Eight joints in each cross trainer end in an M8 button-head screw, 14 mm across the head, that needs something under it to keep the joint together. One piece should serve them all, 32,000 a year. It has to retain a bush flange 32 mm across on a 20 mm journal, cover a wave washer 37 mm across on a 20 mm stub, close a 42 mm round boss flush with its rim, and span a 25 mm crank bore. The threads are at least 14 mm deep and the screws 16 mm long. Side pushes from the user's foot reach 300 N along the axis. Sweat may reach the joints.

One plain disc can do all eight jobs if it suits the largest. At 42 mm across it is flush with the boss and covers the wave washer, the bush flange and the crank bore. The hole is 8.4 mm for the M8 screw.

It is 4 mm thick, which leaves about 12 mm of the 16 mm screw in the thread, one and a half diameters. For 300 N carried from the rim of the 25 mm bore to the edge of the screw head, 5.5 mm further in, bending is 300 × 5.5 / (π × 14 × 4²/6) = 14 MPa. S235 is enough for that. The screw's own tightening load over the open bore is much higher and has to be tested.

At 32,000 a year a compound die pays, and it cuts hole and rim in one stroke, so they are concentric. The discs are tumbled to remove burrs, then zinc plated against sweat.

CAD program (CadQuery, mm):

```python
"""Pivot cap."""

import cadquery as cq

M8_CLEAR = 8.4
BOSS_D = 42

d = BOSS_D
bore = M8_CLEAR
thickness = 4

result = cq.Workplane("XY").circle(d / 2).circle(bore / 2).extrude(thickness)
```
